The belly of a toy quadcopter has a battery bay, and a camera hangs below it. One door closes the bay and carries the camera.

Datum: hinge axis, y to the rear, z up, mm. The bay is 22 wide, from y -2.9 to 49.7, its edge at z -2.9. Hinge seats 2.8 wide lie at x ±10.7 to ±13.5, open upward. At the rear a sprung latch 8 wide hangs from the body. Its barb faces forward at y 45.6, its shoulder is at z 0.3, and a fingernail must reach it. The cell, 20 x 38 x 8 and 10.5 g, rests at z -0.4. Its two 1.2 wires leave at the rear corner on the -x side.

The camera has two studs with 9 wide heads and 6 wide necks, 4 long, starting at y 10.6 and 31.6 when home. Each has a seat under the door, 0.96 below the head beside the neck; the rear seat reaches forward to y 27.1. It slides back 4.3 to lock, must not rattle, and should let go when knocked. The door opens 93°. 50,000 a year.

This door is hinge, spring and slide in one, so I mould it in acetal, which wears well and springs back.

It is a plate 1 thick and 21.8 wide, curled up at the front round the hinge, with 2.6 pins reaching x ±13.2. Ribs on top carry the cell at its height and stiffen the hinge end.

Two keyholes take the camera. Each is 9.4 wide where the head enters and narrows to 5.96, so it pinches the 6 mm neck and stops rattle. Between them two slits free a tongue 5 wide and 9 long. Its 0.55 detent stands behind the front stud's seat. A rearward push of about 8 N at the studs, by estimate, pushes it aside before anything breaks.

The camera slides forward 4.3 to lock, not back as the brief has it. If it locked to the rear, a knock on the lens would only drive the necks against the closed ends of the keyholes. With those ends in front, the knock pushes the camera off. The studs must suit before the mould is cut, so I ask the camera's designer to mirror them about y 22.6: they then start at y 9.6 and 30.6 when home, and it is the front seat that is long, reaching back to y 18.1.

At the rear the plate steps up to meet the latch's shoulder. The step leaves a recess where the latch lies sunk, with about 3 in front of it for a fingernail. One rear corner is cut away for the cell's wires.

CAD program (CadQuery, mm):

```python
"""Battery door. Hinged at the front, latched at the rear, with the keyholes that the camera slides into.

The origin is the middle of the quadcopter, at the seam of its shells; the hinge axis lies at y -22.6, z -15.7.
"""

import math
import cadquery as cq

draft = 0.6
play = 0.1  # on each side of a loose seat
grip = 0.02  # on each side of a press fit
lead_in = 0.3  # widens the mouth of each keyhole's neck, on each side
bay_half = 11
bay_rear_y = 27.1
bay_top_z = -7.1
belly_z = -18.6
door_t = 1
hinge_y = -22.6
hinge_z = -15.7
hinge_d = 2.6
hinge_out = 13.2
lug_t = 2.4
latch_w = 8
latch_y = 23.8
latch_z = -15.4
nail_l = 3.4
cell_t = 8
pad_t = 1.5
pad_squeeze = 0.5
cell_z = bay_top_z - pad_t + pad_squeeze - cell_t
notch_x, notch_y = -6.2, 21  # the corner of the door that is left open for the cell's lead
stud_ys = (-13, 8)  # the studs' front ends, with the camera home
stud_l = 4
stud_neck = 6
stud_w = 9
stud_slide = 4.3
tongue_y0, tongue_y1, tongue_w, detent = -4.5, 4.5, 5, 0.55


def lean(height, angle=draft):
    return abs(height) * math.tan(math.radians(angle))


def slab(x0, x1, y0, y1, z0, z1, angle=draft):
    """A rib or pocket that has these sides at z1 and grows toward its root at z0."""
    (x0, x1), e = sorted((x0, x1)), lean(z1 - z0, angle)
    return (
        cq.Workplane("XY", origin=((x0 + x1) / 2, (y0 + y1) / 2, z0))
        .rect(x1 - x0 + 2 * e, y1 - y0 + 2 * e)
        .extrude(z1 - z0, taper=angle)
    )


half, top_z, curl = bay_half - 0.1, belly_z + door_t, hinge_z - belly_z
inner, diag = curl - door_t, math.sqrt(0.5)
door = (
    cq.Workplane("YZ")
    .moveTo(hinge_y, belly_z)
    .lineTo(bay_rear_y - 0.2, belly_z)
    .lineTo(bay_rear_y - 0.2, top_z)
    .lineTo(hinge_y, top_z)
    .threePointArc((hinge_y - inner * diag, hinge_z - inner * diag), (hinge_y - inner, hinge_z))
    .lineTo(hinge_y - curl, hinge_z)
    .threePointArc((hinge_y - curl * diag, hinge_z - curl * diag), (hinge_y, belly_z))
    .close()
    .extrude(half, both=True)
)
for s in (-1, 1):
    door = door.union(slab(s * (half - lug_t), s * half, hinge_y - 1.9, hinge_y + 2.6, belly_z + 0.9, hinge_z, 0))
    door = door.union(
        cq.Workplane("YZ", origin=(s * (half - lug_t), hinge_y, hinge_z))
        .circle(hinge_d / 2)
        .extrude(s * (hinge_out - half + lug_t))
    )
    for x0, x1 in ((5, 6), (half - 1.4, half)):  # ribs that carry the cell and stiffen the hinge
        door = door.union(slab(s * x0, s * x1, hinge_y - 1.9, latch_y - 6, top_z, cell_z, 0))

for y in stud_ys:  # each keyhole narrows forward until it pinches the stud's neck, so that a knock on the lens frees the camera
    w, neck, end = stud_w / 2 + 2 * play, stud_neck / 2 - grip, y + stud_l
    side = [(neck, y + play), (neck, end - 1.5), (neck + lead_in, end + play), (w, end + play), (w, end + stud_slide + 2 * play)]
    door = door.cut(
        cq.Workplane("XY", origin=(0, 0, belly_z))
        .polyline(side + [(-u, v) for u, v in side[::-1]])
        .close()
        .extrude(door_t)
    )
for s in (-1, 1):  # slits free the tongue, whose root is at the rear
    door = door.cut(slab(s * tongue_w / 2, s * (tongue_w / 2 + 1), tongue_y0 - 1, tongue_y1, belly_z, top_z, 0))

# its detent holds the camera home; a rearward push of about 8 N at the studs overcomes it
door = door.union(
    cq.Workplane("YZ")
    .polyline([(tongue_y0, belly_z), (tongue_y0 + 0.4, belly_z - detent), (tongue_y0 + 0.9, belly_z - detent), (tongue_y0 + 2, belly_z)])
    .close()
    .extrude(tongue_w / 2, both=True)
)

x, y = latch_w / 2 + 0.6, latch_y - 0.2
door = (
    door
    .union(slab(-x - 0.9, x + 0.9, y - nail_l - 0.8, y, top_z, latch_z + door_t))  # step for the latch, with room for a fingernail
    .cut(slab(-x, x, y - nail_l, bay_rear_y, belly_z, latch_z))
    .cut(slab(-bay_half, notch_x, notch_y, bay_rear_y, belly_z, top_z, 0))  # lets the cell's lead out
    .cut(slab(-bay_half, 0, y, bay_rear_y, belly_z, top_z, 0))
)

result = door
```
